Design the moving half of a box clasp: a thumb flips it up and it snaps over a keeper on the lid, at 5 to 20 N.

Datum: its pivot axis; "out" is away from the box.
- Bearings: two 0.6 mm plates, 12.2 mm over their outsides and 11 mm inside. Each has an eye 1.8 mm wide, from 0.9 mm above the axis to 1.15 mm below it, entered from below by a 0.7 mm slit.
- Housing front: inner face 2.6 mm out. Floor: 1.6 mm down.
- A leaf spring, 10 mm wide, lies between that front and your part and presses with 11 N. From about halfway it should throw the loop open, and then hold it.
- Keeper: 13 mm wide, out to 2.4 mm. Crest R2.5, centred 0.39 mm out and 14.2 mm up. The lid's face behind it is 1.9 mm in.
- A stacked box starts 25 mm up.

Shut, it must hold a 45 N upward pull on the lid. 20,000 a year, wiped with ethanol.

The loop is its own spring, so it is stamped from 0.5 mm C45, hardened to about 38 HRC and nickel-plated.

- **Legs:** two, 2.4 mm wide and bowed to R13, so that they stretch. The bow stands 3.2 mm off the line of pull: 22.5 N x 3.2 mm / 0.1 mm³ = 720 MPa, within the hardened steel's strength.
- **Snap:** the window's upper edge is curled back to R1.25, so a round rides on the keeper. Its centre is 17.56 mm from the pivot. The crest needs 14.20 + 2.50 + 1.25 = 17.95 mm, a stretch of 0.39 mm less play. The curl's tail stops on the lid.
- **Window:** 13.8 mm wide, 0.4 mm clear of the keeper on each side.
- **Cross bar:** flat, so it enters the slits edgewise and turns in the eyes. Its upper edge, 1.4 mm from the pivot, is the cam for the leaf spring.
- **Lip:** arched, 18.6 mm wide, for the thumb.

The part in build123d (millimetres):

```python
"""Clasp loop."""

from math import radians, tan
from build123d import *

WIDTH = 162
RIM = 47
DRAFT = 1
PAD_Y = -WIDTH / 2 - 2
SEAT_Y = -WIDTH / 2 - 1
LEDGE_H = 2
HOUSING_H = 12.2
HOUSING_Z = RIM - LEDGE_H - HOUSING_H
PIVOT_OUT, PIVOT_UP = 2.8, 2.2  # from the seat and from the housing's lower edge
PIVOT_Y, PIVOT_Z = SEAT_Y - PIVOT_OUT, HOUSING_Z + PIVOT_UP
LOOP_T, LOOP_W, LEG_W, LOOP_CORNER = 0.5, 18.6, 2.4, 0.3
WINDOW_W = LOOP_W - 2 * LEG_W
TRUNNION_H, CAM_W, CAM_H = 0.8, 10.4, 1.4  # from the pivot; the bar's upper edge is the spring's cam
BAR_L, BAR_LEAN = 1.5, 33
BOW_R, BOW_TURN, SHIN_L = 13, 56, 4.9
KNEE_UP, KNEE_R, KNEE_TURN = 0.6, 1.5, 27
LIP_L, LIP_RISE = 4.6, 2.7
CURL_W, CURL_R, CURL_TURN = 12, 1, 150  # the lip's lower edge is curled back, and rides on the keeper with its round
CURL_OUTER = CURL_R + LOOP_T / 2
PIVOT, BAR = Pos(0, PIVOT_Y, PIVOT_Z), Rot(BAR_LEAN, 0, 0)
SILL = BAR * Pos(0, BOW_R, BAR_L) * Rot(-BOW_TURN, 0, 0) * Pos(0, -BOW_R, SHIN_L)  # the window's upper edge
LIP = SILL * Pos(0, -KNEE_R, KNEE_UP) * Rot(KNEE_TURN, 0, 0) * Pos(0, KNEE_R, 0)
CURL = PIVOT * SILL * Pos(0, CURL_R, 0) * Rot(CURL_TURN, 0, 0)  # at its centre
CURL_END = (CURL * Pos(0, -CURL_OUTER, 0)).position
CURL_TAIL = (PAD_Y + (CURL_END.Z - RIM) * tan(radians(DRAFT)) - CURL_END.Y) / -CURL.z_axis.direction.Y  # stops on the lid's pad
ABOVE = (Align.CENTER, Align.MIN)

with BuildPart() as loop:
    with BuildSketch(Plane.YZ.offset(-LOOP_W / 2), Plane.YZ.offset(WINDOW_W / 2)):
        with BuildLine():
            foot = PolarLine((0, 0), BAR_L, 90 + BAR_LEAN)
            bow = JernArc(foot @ 1, foot % 1, BOW_R, -BOW_TURN)
            PolarLine(bow @ 1, SHIN_L, direction=bow % 1)
        trace(line_width=LOOP_T)
    extrude(amount=LEG_W)
    with BuildSketch(Plane(BAR * Plane.XZ.location)):
        Rectangle(LOOP_W, 2 * TRUNNION_H)
        Rectangle(CAM_W, CAM_H, align=ABOVE)
    extrude(amount=LOOP_T / 2, both=True)
    with BuildSketch(Plane(SILL * Plane.YZ.location)):
        with BuildLine():
            Line((0, 0), (0, KNEE_UP))
            JernArc((0, KNEE_UP), (0, 1), KNEE_R, KNEE_TURN)
        trace(line_width=LOOP_T)
    extrude(amount=LOOP_W / 2, both=True)
    fillet([loop.edges().sort_by_distance((SILL * Pos(x, 0, 0)).position)[0] for x in (-WINDOW_W / 2, WINDOW_W / 2)], LOOP_CORNER)
    with BuildSketch(Plane(LIP * Plane.XZ.location)):
        with BuildLine():
            arch = ThreePointArc((-LOOP_W / 2, LIP_L - LIP_RISE), (0, LIP_L), (LOOP_W / 2, LIP_L - LIP_RISE))
            Polyline(arch @ 1, (LOOP_W / 2, 0), (-LOOP_W / 2, 0), arch @ 0)
        make_face()
    extrude(amount=LOOP_T / 2, both=True)
    with BuildSketch(Plane(SILL * Plane.YZ.location)):
        with BuildLine():
            curl = JernArc((0, 0), (0, -1), CURL_R, CURL_TURN)
            PolarLine(curl @ 1, CURL_TAIL, direction=curl % 1)
        trace(line_width=LOOP_T)
    extrude(amount=CURL_W / 2, both=True)

result = loop.part
```
